The rear panel of our robot's base has a hatch, 88 mm wide and 58 high, through which a fitter changes two lithium cells every few years. Design what closes it.

Measure from the hatch's centre. The panel is flat 4 mm steel, with M3 threads at 50 mm to the left and right. Below, the nuts of two air fittings begin at 33.9 mm, corners included. Above, the panel ends at 38 mm, and screw heads at the sides begin at 67 mm. The hall is dry and dusty, and the base should reach IP40: no 1 mm wire may get in. The part is in plain view on a white machine and is handled with bare fingers. 500 a year.

A flat plate is enough, because the hatch only needs a lid that laps its edge. It measures 112 x 65 mm. That laps the opening by 12 mm at the sides, where the screws are, and by 3.5 mm above and below. The lower edge stays 1.4 mm clear of the air fittings.

Two Ø3.4 holes, 100 mm apart, match the threads. With screws only at the ends, the long edges must stay flat by themselves, so the sheet is 2 mm thick.

DC01 is laser cut with 5 mm corners, then tumbled so that no sharp edge meets a finger. White powder coat matches the machine and keeps rust off.

The model, in build123d:

```python
"""Battery cover."""

from functools import cache
from types import SimpleNamespace as Sizes
from build123d import *

THREAD = {
    3: Sizes(pitch=0.5, drill=2.5, clear=3.4, head=5.5, seat=6, key=2.5, depth=8),
    4: Sizes(pitch=0.7, drill=3.3, clear=4.5, head=7, seat=8, key=3, depth=10),
    5: Sizes(pitch=0.8, drill=4.2, clear=5.5, head=8.5, seat=9.5, key=4, depth=12),
    6: Sizes(pitch=1, drill=5, clear=6.6, head=10, seat=11, key=5, depth=14),
    10: Sizes(pitch=1.5, drill=8.5, clear=11, head=16, seat=18, key=8, depth=20),
    12: Sizes(pitch=1.75, drill=10.2, clear=14, head=18, seat=20, key=10, depth=24),
}
SHEET = 2
HATCH_COVER = (112, 65)
HATCH_SCREWS = [(-50, 0), (50, 0)]


def holes(points, d):
    with Locations(*points):
        Circle(d / 2, mode=Mode.SUBTRACT)


@cache
def make_battery_cover():
    with BuildPart() as sheet:
        with BuildSketch():
            RectangleRounded(*HATCH_COVER, 5)
            holes(HATCH_SCREWS, THREAD[3].clear)
        extrude(amount=SHEET)
    return sheet.part


result = make_battery_cover()
```
